- Closes the end of a robot joint over its circuit board, and comes off for service.
- Datum: the joint's axis is z, with z = 0 at its output face; x points to the side port.
- Housing: 116 mm across. Its open rim lies in a plane that crosses the axis at z = 98.5 and rises 22° toward +x.
- A soft gasket lies on the rim, 54.7 to 57.8 mm from the axis, and must be pressed to 2 mm.
- Four pillars with M3 threads stand 49.5 mm from the axis: at 45° and 315° with tops at z = 119.1, at 135° and 225° with tops at z = 112.1. Their screws have sealing heads 5.7 mm across.
- The circuit board is 107 mm across and lies between z = 95.5 and 97.1, so on the −x side its edge stands above the rim.
- Wires inside arch up to z = 125, over the axis and the +x side.
- Outside room: 65 mm from the axis, up to z = 145.
- Dust, splashes and knocks in a hire fleet.
- 9,000 a year.

Knocks and 9,000 a year point to injection-moulded PP, which dents and springs back where a brittle plastic would crack.

The mouth follows the rim's 22° slope. The cap's screw floors rest on the pillars, so the pillars set the gasket's 2 mm, however hard someone tightens the screws. A rebate takes the gasket, and a lip 1.3 mm proud of the barrel surrounds it. The lip stops 0.8 mm above the rim, so it never touches first.

The outer wall is 2.2 mm thick and leans inward by about 2° at the least, which frees the cap from its mould. On the −x side it passes only 1.9 mm from the board's edge, so a hard knock there can reach the board; try this on the first moulded caps. Each screw sits in a well 7.6 mm wide at its floor, enough for the 5.7 mm head, with a 3.4 mm hole. The wells' own walls lean 2° and are 1.75 mm thick where they stand free of the outer wall. On the axis the ceiling is at 131.5 − 2.2 = 129.3 mm, about 4 mm above the wires. It rises 7° toward +x; toward −x it is down to 125 mm about 30 mm from the axis, clear of the high arches. The top is slightly crowned, and its edge is rounded to 7 mm, as people work beside it. The wells cut into that rounding, which is why the wall stands so upright. If it leaned by 6° at the two wells on the −x side, the plastic outside them would thin from 1.5 mm at the well's floor to 0.7 mm at the foot of the rounding, and to nothing at a sharp edge of about 30°. As it stands, all four wells have at least 3.3 mm of plastic outside them up to the foot of the rounding. Their edges come to about 60° there and are rounded to 0.5 mm all round. At the floors of the two wells on the +x side the plastic is 4.3 mm thick, about twice the wall, so look for sink marks there on the first moulded caps.

The part in build123d (millimetres):

```python
"""Large cap."""

from collections import namedtuple
from functools import cache
from math import cos, radians, sin, tan
from build123d import *

CLEARANCE = {2: 2.2, 2.5: 2.7, 3: 3.4, 4: 4.5, 5: 5.5, 6: 6.6}
SLIP = 0.04
PRESS = 0.03
Holes = namedtuple("Holes", "at d depth")


class Bearing(namedtuple("Bearing", "name bore outside width inner")):
    seat = property(lambda b: b.outside - 0.01)  # K7
    journal = property(lambda b: b.bore + 0.01)  # k5


def polar(radius, angle):
    return radius * cos(radians(angle)), radius * sin(radians(angle))


def bolt_circle(diameter, count, start=0):
    return [polar(diameter / 2, start + 360 * k / count) for k in range(count)]


NOSE_WALL = 1.2
LOCK_REACH = 2
GASKET_FITTED = 2
CAP_GAP = 0.8
CAP_WALL, CAP_CROWN, CAP_LIP, CAP_LIP_H = 2.2, 2, 1.3, 3.5
WELL_EDGE = 0.5  # rounds the screw wells' mouths
BOARD_T = 1.6
STROKE = 2.5
FRICTION_T = 0.8
CODE_RING_H = 2.2
CODE_GAP = 1.8
MAGNET_H = 5
TUBE_FLAT = 0.3


class Joint:
    """What follows from the sizes of one joint size."""

    def __init__(j):
        j.r = j.d / 2
        j.seat = j.gear_z + j.gear_l
        j.race_z = j.gear_z + j.spline_h + 1
        j.front_z = j.seat + 1.5
        j.deck = j.plate_z + 2
        j.star_z = j.collar_z + STROKE
        j.hub_top = j.star_z + 5.5
        j.wave_z = j.star_z - FRICTION_T - j.wave_h
        j.ring_z = j.wave_z - j.ring_t
        j.board_z = j.hub_top + 2.5
        j.code_z = j.board_z - CODE_GAP - CODE_RING_H
        j.board_top = j.board_z + BOARD_T
        j.magnet_z = j.board_top + 2.2
        j.magnet_bore, j.magnet_d = j.tube_bearing.bore - 0.5, j.tube_bearing.bore + 11
        j.tube_flat = (j.magnet_bore - SLIP) / 2 - TUBE_FLAT
        j.magnet_screw = Pos(j.tube_flat + 5, 0, MAGNET_H / 2) * Rot(0, 90, 0)
        j.tube_top = j.magnet_z + MAGNET_H + 0.3
        j.cam_seat = j.bearing.bore - 1 + PRESS
        j.plate_r = j.r - 4.5
        j.slide_bore = j.gear_d + 2 * NOSE_WALL + SLIP
        j.rim_plane = Plane.XY.offset(j.rim).rotated((0, -j.slope, 0))
        j.port_plane = Plane((j.port, 0, j.centre), x_dir=(0, 1, 0), z_dir=(1, 0, 0))
        j.port_holes = Holes(bolt_circle(j.bolts, j.count, 180 / j.count), j.screw, 2 * j.screw + 2)
        j.gear_bolts = bolt_circle(j.bolts, j.count, 45 % (360 / j.count))
        j.gear_holes = Holes(j.gear_bolts, j.screw, 2 * j.screw + 0.5)
        j.plate_holes = Holes(bolt_circle(j.stator_d + 7, 4, j.first_plate_screw), 3, 7)
        j.spline_holes = Holes(bolt_circle(j.spline_bolts, j.spline_count, 180 / j.spline_count), j.screw, j.spline_h)
        j.post_angles = [(k + 0.5) * 360 / len(j.pillars) for k in range(len(j.pillars))]
        j.post_holes = Holes([polar(j.post_r, a) for a in j.post_angles], 3, 6)
        j.lock_r = j.pilot_d / 2 - LOCK_REACH
        j.port_clip = polar(j.clip_r, j.way - 3)
        j.pin_at = polar(j.pin_r, j.pin_angle)


class Large(Joint):
    name, rated, peak, momentary = "Large", 108, 150, 284
    d, port_d, centre, port, blend = 116, 114, 65, 70.5, 20
    rim, slope, top, top_slope, cap_draft, cap_edge, cap_pad = 98.5, 22, 131.5, 7, 3, 7, None  # more draft would thin the wall outside the screw wells
    post_r, pillars, recess, first_plate_screw = 49.5, (22, 15, 15, 22), 7.6, 60
    screw, count, bolts = 4, 12, 102
    pilot_d, pilot_h, twist, window = 88, 4, 9, (44, 46, 12)
    gear_d, gear_z, gear_l, brim, flex_d, wave_top = 110, 5, 34, 3.3, 63, 20  # size 25 strain wave gear
    spline_d, spline_h, spline_bolts, spline_count, gear_screw, flange_screw = 85, 10, 77, 16, 30, 12
    stator_d, stator_bore, stack_z, stack, winding, rotor_bore = 85, 50, 49, 18, 5, 27
    bearing, tube_bearing = Bearing("6805", 25, 37, 7, 28.8), Bearing("6704", 20, 27, 4, 22.4)
    tube_bore, plate_z, collar_z, hub_d, star_d, pin_r, pin_angle, guide_l = 17, 73, 85, 32, 56, 30.5, 165, 12
    way, way_r, way_w, land = 22, 33, 22, (44, 90, 36)  # wire way; cooling land: radius, angle, length
    clutch_d, clutch_newtons, wave_t, wave_h, wave_free = 40, 450, 1.2, 2.2, 4  # at a friction of 0.10 to 0.14 it slips at 165 to 230 N m of the joint
    ring_groove, ring_t, ring_d = 30.3, 1.5, 37  # DIN 471 groove
    clip_r, bundle = 49, 4.1  # the bridge's clips
    sockets = {"J1": (33, -22), "J2": (25, 275), "J3": (33, 90), "J4": (30, 215)}  # port bus, tube bus, motor, brake


LARGE = Large()


def outline(corners, plane=Plane.XY):
    """A closed sketch through (u, v) corners; a third number rounds that corner, or chamfers it if negative."""
    with BuildSketch(plane) as sketch:
        with BuildLine():
            Polyline([c[:2] for c in corners], close=True)
        make_face()
        for u, v, size in (c for c in corners if len(c) == 3):
            corner = sketch.vertices().sort_by_distance((u, v, 0))[0]
            fillet(corner, size) if size > 0 else chamfer(corner, -size)
    return sketch.sketch


def circles(plane, at, diameter):
    with BuildSketch(plane) as sketch:
        with Locations(*at):
            Circle(diameter / 2)
    return sketch.sketch


def drill(plane, at, diameter, depth):
    extrude(circles(plane, at, diameter), -depth, mode=Mode.SUBTRACT)


def level(z):
    return Plane.XY.offset(z)


def rim_ellipse(j, radius, lift):
    with BuildSketch(Plane(Pos(0, 0, lift) * j.rim_plane.location)) as sketch:
        Ellipse(radius / cos(radians(j.slope)), radius)
    return sketch.sketch


def cap_plane(j):
    return Plane(Pos(0, 0, CAP_GAP) * j.rim_plane.location)


@cache
def dome(j, inset):
    """The cap's drafted wall and crowned top, inset from its outside."""
    top = level(j.top - inset).rotated((0, -j.top_slope, 0))
    crown = j.r ** 2 / 2 / CAP_CROWN
    narrow = j.r - inset - (j.top + 5 - j.rim) * tan(radians(j.cap_draft))
    with BuildPart() as body:
        loft([rim_ellipse(j, j.r + 0.3 - inset, 0), circles(top.offset(5 + inset), [(0, 0)], 2 * narrow)])
        with Locations(top.offset(-crown)):
            Sphere(crown, rotation=(90, 0, 0), mode=Mode.INTERSECT)
        fillet(body.faces().sort_by(Axis.Z)[-1].edges(), j.cap_edge - inset)
    return body.part


@cache
def cap_skin(j):
    with BuildPart() as skin:
        add(dome(j, 0))
        loft([rim_ellipse(j, j.r + CAP_LIP, -1), rim_ellipse(j, j.r + CAP_LIP - 0.1, CAP_GAP + CAP_LIP_H)])
        if j.cap_pad:  # raised pad and rib on the tall side
            (span, top), foot = j.cap_pad, j.rim - j.r / 2
            side = Plane.XZ.rotated((0, 0, 180 - span / 2))
            revolve(outline([(j.r - 4, foot), (j.r + 0.9, foot), (j.r + 0.1, top - 1), (j.r - 4, top + 3)], side), Axis.Z, span)
            with Locations((2.4 - j.r, 0, foot)):
                Cone(3.6, 1.6, j.top - j.cap_edge - 1 - foot, align=(Align.CENTER, Align.CENTER, Align.MIN))
        split(bisect_by=cap_plane(j))
        for at, pillar in zip(j.post_holes.at, j.pillars):
            floor = level(j.board_top + pillar + CAP_WALL)
            extrude(circles(floor, [at], j.recess), 15, taper=-2, mode=Mode.SUBTRACT)
            drill(floor, [at], CLEARANCE[3], CAP_WALL)
        wells = skin.faces().filter_by(GeomType.CONE)
        fillet([e for well in wells for e in well.edges() if e.bounding_box().min.Z > well.bounding_box().min.Z + 5], WELL_EDGE)  # the mouths, not the floors
    return skin.part


@cache
def cap_room(j):
    with BuildPart() as room:
        add(dome(j, CAP_WALL))
        loft([rim_ellipse(j, j.r + 0.3, -1), rim_ellipse(j, j.r + 0.2, GASKET_FITTED / cos(radians(j.slope)))])  # the gasket's rebate
        for angle, pillar in zip(j.post_angles, j.pillars):
            with BuildSketch(level(j.board_top + pillar + 15)):
                with PolarLocations(j.post_r + 6, 1, angle):
                    SlotCenterToCenter(12, j.recess + 2 * CAP_WALL)
            extrude(amount=-15, taper=2, mode=Mode.SUBTRACT)
    return room.part


L = LARGE
j = L

with BuildPart() as cap:
    add(cap_skin(j))
    add(cap_room(j), mode=Mode.SUBTRACT)

result = cap.part
```
